Keep a 175 mm label web from wandering sideways as it slides over two fixed 16 mm bars. Each bar needs a stop at either edge of the web, four in a machine and 160 a year, which the operator moves and locks by hand.

The web's underside touches the top of the bar. Beside each bar, 14 mm from its axis, stands a chute wall whose upper edge is 3.8 mm below the axis. The bar's plain length runs 105 mm to the rear of the web's middle, where a plate stands, and 115 mm to the front. A knurled M4 screw, 8 mm long, is the preferred lock. Side force is a few newtons, in paper dust and adhesive.

A collar that slides on the bar guides the web with its flat face. It is turned from aluminium, which is light and cuts fast, and anodised.

The outside is 28 mm, so the rim stands 6 mm above the web's underside and a lifting edge can't ride over it. A larger collar would meet the chute wall: this one passes its upper edge with 0.5 mm.

It is 10 mm wide. Set 0.5 mm off the web's edge, the rear one ends 98 mm from the middle, 7 mm short of the plate. The bore is 16.1 mm, free to slide but too close to tilt much.

One radial M4 thread runs through the 6 mm wall. The 8 mm screw reaches the bar with its head still 2 mm clear of the rim. Both rims have a 0.5 mm bevel to spare fingers and labels.

The model, in FreeCAD:

```python
"""Web guide."""

import FreeCAD as App
import Part
from FreeCAD import Vector

X = Vector(1, 0, 0)
Z = Vector(0, 0, 1)
LEAD_IN = 0.5
GUIDE_D = 16
COLLAR_D = 28
COLLAR_W = 10

half, bore = COLLAR_W / 2, GUIDE_D + 0.1

collar = Part.makeCylinder(COLLAR_D / 2, COLLAR_W, Vector(0, 0, -half), Z)
rims = [edge for edge in collar.Edges if isinstance(edge.Curve, Part.Circle)]
collar = collar.makeChamfer(LEAD_IN, rims)

guide_bore = Part.makeCylinder(bore / 2, COLLAR_W + 2, Vector(0, 0, -half - 1), Z)
cross_hole = Part.makeCylinder(4 / 2, COLLAR_D, Vector(0, 0, 0), X)

result = collar.cut(guide_bore).cut(cross_hole)
Part.show(result)
```
